A four-spindle drill head hangs on the 50 mm quill of a bench press by this part, which also closes the gearbox; 400 are needed a year. Heights are from the gearbox's underside: the housing's 121 mm mouth and its rim lie at 26 mm with six M5 holes on a 65.5 mm radius, a 21 x 5 mm bearing starts at 20.5 mm on the axis, the press spindle's nose turns at 28 mm with the quill's end up to 27 mm above it, and a clamping ring of 62 mm bore grips from 55.5 to 78 mm. Four 10.94 mm guide stems on a 44 mm radius slide 25° each way about centres 90° apart, with 22 mm flanges reaching up to 23.3 mm and gear hubs reaching in to a 31 mm radius; each is locked by a 19 mm washer seated at 37 mm with 3.3 kN, and drilling pushes up with 2,800 N in all.

Everything the drills push against ends in this part, so it is ductile iron, sand cast and turned all over. The spigot and the bearing's seat are cut in one chucking, which keeps the shaft central in the housing.

The four slots are 11 mm wide, 0.06 mm more than the stems. The plate is 13 mm thick there, spigot included, and stays 0.7 mm above the stems' flanges. A 58 mm pad reaches down to hold the bearing and passes 2 mm inside the gear hubs. The bearing has 0.3 mm of end play.

The neck's bore ends at 27 mm, leaving 1 mm to the turning nose. Its wall is 6 mm under the clamping ring, and two opposite 2 mm slits from 47 mm upward let it close on the quill. The screw heads sit in recesses 6 mm deep.

The part in FreeCAD (millimetres):

```python
"""Cover."""

import math

import FreeCAD as App
import Part
from FreeCAD import Vector

spindles = 4
pivot_r = 44
first_slot, travel = 45, 25  # degrees to the middle of the first slot, and along it each way
wheel_face = 6
wheel_z = 13.5
shim_t = 1
wheel_top = wheel_z + wheel_face
top_bearing = (12, 21, 5)
play = 0.05
edge = 0.5
drum_d = 146
body_h = 26
mouth_d = 121
screw_count = 6
screw_r = 65.5
cover_top, slot_w = 37, 11
spigot_d, spigot_z, pad_d = mouth_d - play, 24, 58  # spigot and mouth are turned to H7/g6
top_z = wheel_top + shim_t  # the top bearing lies in a pad under the neck, where its outer ring slides
top_seat_z, shaft_hole, bore_z = top_z + top_bearing[2] + 0.3, 18, 27
screw_hole, counterbore_d, counterbore_depth = 5.5, 9.5, 6
neck_d, seat_d, neck_top, slit_w, slit_z = 64, 62, 77.5, 2, 47
quill_d = 50  # H7, for the 50 mm quill of a bench drill press whose Morse 2 spindle stands out of it by 27 or less
collar_z = 55.5


def polar(r, angle):
    return Vector(r * math.cos(math.radians(angle)), r * math.sin(math.radians(angle)), 0)


def curved_slot(width, middle, half_angle=travel):
    inner, outer = pivot_r - width / 2, pivot_r + width / 2
    start, end = middle - half_angle, middle + half_angle
    start_tip = polar(pivot_r, start) + polar(width / 2, start - 90)
    end_tip = polar(pivot_r, end) + polar(width / 2, end + 90)
    arcs = [
        Part.Arc(polar(outer, start), polar(outer, middle), polar(outer, end)),
        Part.Arc(polar(outer, end), end_tip, polar(inner, end)),
        Part.Arc(polar(inner, end), polar(inner, middle), polar(inner, start)),
        Part.Arc(polar(inner, start), start_tip, polar(outer, start)),
    ]
    wire = Part.Wire([arc.toShape() for arc in arcs])
    return Part.Face(wire).extrude(Vector(0, 0, cover_top))


# half section as (diameter, height), up the outside and down the bore
section = [
    (top_bearing[1] + 2 * edge, top_z),
    (pad_d - 2 * edge, top_z),
    (pad_d, top_z + edge),
    (pad_d, spigot_z),
    (spigot_d - 2 * edge, spigot_z),
    (spigot_d, spigot_z + edge),
    (spigot_d, body_h),
    (drum_d, body_h),
    (drum_d, cover_top - edge),
    (drum_d - 2 * edge, cover_top),
    (neck_d, cover_top),
    (neck_d, collar_z),
    (seat_d - play, collar_z),
    (seat_d - play, neck_top - edge),
    (seat_d - play - 2 * edge, neck_top),
    (quill_d + 2 * edge, neck_top),
    (quill_d, neck_top - edge),
    (quill_d, bore_z),
    (shaft_hole, bore_z),
    (shaft_hole, top_seat_z),
    (top_bearing[1], top_seat_z),
    (top_bearing[1], top_z + edge),
]
points = [Vector(d / 2, 0, z) for d, z in section]
profile = Part.Face(Part.makePolygon(points + points[:1]))
cover = profile.revolve(Vector(0, 0, 0), Vector(0, 0, 1), 360)

for k in range(spindles):
    cover = cover.cut(curved_slot(slot_w, first_slot + k * 360 / spindles))

for k in range(screw_count):
    center = polar(screw_r, first_slot + k * 360 / screw_count)
    hole = Part.makeCylinder(screw_hole / 2, cover_top, center)
    counterbore = Part.makeCylinder(
        counterbore_d / 2, counterbore_depth, center + Vector(0, 0, cover_top - counterbore_depth)
    )
    cover = cover.cut(hole.fuse(counterbore))

slit = Part.makeBox(slit_w, 2 * neck_d, neck_top, Vector(-slit_w / 2, -neck_d, slit_z))
result = cover.cut(slit)
Part.show(result)
```
